A toy quadcopter stands on four of these, one under each motor. They soften landings, mustn't mark a table, and must stay in when a child tugs at them.

All heights are from the ground, on the motor's axis. The motor's holder ends in a flat ring at z 10, 8.2 mm across. The hole in it is 5.1 mm wide between z 10.3 and 10.8, opens to 6.1 mm at z 11.3, and runs on up to the motor's underside at z 16.3. A slot about 1.3 mm wide cuts the holder's wall from z 10 to above the motor's underside, on the side toward the body. Two 0.6 mm leads come down from the motor and leave through that slot between z 13.2 and 14.6; don't pinch them.

Each foot carries 5 N when someone leans on the aircraft, and its share of a 1 m fall at 57 g. We use 800,000 a year, pushed in by hand.

A soft thermoplastic elastomer cushions the landing and lets a bead pass a narrow mouth, so the foot needs no glue. It is moulded in one piece, parted through its flange.

The leg is 5.9 mm across with a fully rounded toe. A 9 mm flange bears on the holder's ring at z 10 and takes the 5 N. Above it a 5.35 mm neck fills the 5.1 mm mouth, and a 6.35 mm bead sits behind it in the 6.1 mm hole. Both are 0.25 mm oversize, so the foot doesn't rattle.

The plug ends at z 15.9, 0.4 mm short of the motor. A notch 1.6 mm wide, open from z 12.9 up, lets the leads out. A 1 mm key below it enters the holder's slot, so the notch can only face the right way.

A core about 3 mm wide runs down to z 1.8. It makes the leg softer and keeps the section thin enough to cool evenly.

The part in OpenSCAD (millimetres):

```openscad
// Foot.

$fn = 96;
eps = 0.01;

DRAFT = 0.7;
CUP_Z = 10;
CUP_TAIL_D = 6.1;
FOOT_R = 2.95;
FLANGE_R = 4.5;
FLANGE_Z = 8.2;
// a bead on the foot's plug lies behind a lip in the cup
FOOT_PRESS = 0.25;
FOOT_BEAD = 0.5;
FOOT_BEAD_Z = 11.3;
FOOT_TOP = 15.9;
// a notch passes the motor's leads, and a key in the cup's slot turns it toward them
FOOT_NOTCH_W = 1.6;
FOOT_NOTCH_Z = 12.9;
FOOT_KEY_W = 1;

bead = (CUP_TAIL_D + FOOT_PRESS) / 2;
neck = bead - FOOT_BEAD;

core_top_r = 1.6;
core_r = 1.4;
core_z = 1.8;
core_fillet = 1.2;

// What a drafted wall moves over that height.
function lean(height) = abs(height) * tan(DRAFT);

// Points (r, z) on an arc about c.
function arc(c, r, from, to, n = $fn / 4) =
    [for (i = [0:n]) let (a = from + (to - from) * i / n) c + r * [cos(a), sin(a)]];

// A rectangular pad that is w by l at z = root and narrows by the draft toward z = tip.
// It starts eps behind the root.
module pad(w, l, root, tip) {
    h = abs(tip - root);
    w0 = w + 2 * lean(eps);
    l0 = l + 2 * lean(eps);
    translate([0, 0, root])
        mirror([0, 0, tip < root ? 1 : 0])
            translate([0, 0, -eps])
                linear_extrude(height = h + eps,
                               scale = [(w - 2 * lean(h)) / w0, (l - 2 * lean(h)) / l0])
                    square([w0, l0], center = true);
}

module body() {
    rotate_extrude()
        polygon(concat(
            arc([0, FOOT_R], FOOT_R, -90, 0),
            [
                [FOOT_R + 0.1, FLANGE_Z - 0.4],
                [FLANGE_R - 0.3, FLANGE_Z],
                [FLANGE_R, FLANGE_Z + 0.4],
                [FLANGE_R, CUP_Z],
                [neck, CUP_Z],
                [neck, FOOT_BEAD_Z - FOOT_BEAD],
                [bead, FOOT_BEAD_Z],
                [bead - lean(FOOT_TOP - FOOT_BEAD_Z), FOOT_TOP - 1.2],
                [neck - 0.25, FOOT_TOP],
                [0, FOOT_TOP]
            ]));
}

// The hollow core widens toward the top and has a rounded floor.
module core() {
    slope = atan((core_top_r - core_r) / (FOOT_TOP - core_z));
    center_r = core_r - core_fillet * tan((90 - slope) / 2);
    rotate_extrude()
        polygon(concat(
            [[0, core_z]],
            arc([center_r, core_z + core_fillet], core_fillet, -90, -slope),
            [
                [core_top_r, FOOT_TOP],
                [core_top_r, FOOT_TOP + eps],
                [0, FOOT_TOP + eps]
            ]));
}

module foot() {
    // key, core and the notch for the leads
    difference() {
        union() {
            body();
            translate([-FOOT_R, 0, 0])
                pad(2, FOOT_KEY_W, CUP_Z, FOOT_NOTCH_Z - 0.3);
        }
        core();
        translate([-FOOT_R, 0, 0])
            pad(4, FOOT_NOTCH_W, FOOT_TOP, FOOT_NOTCH_Z);
    }
}

foot();
```
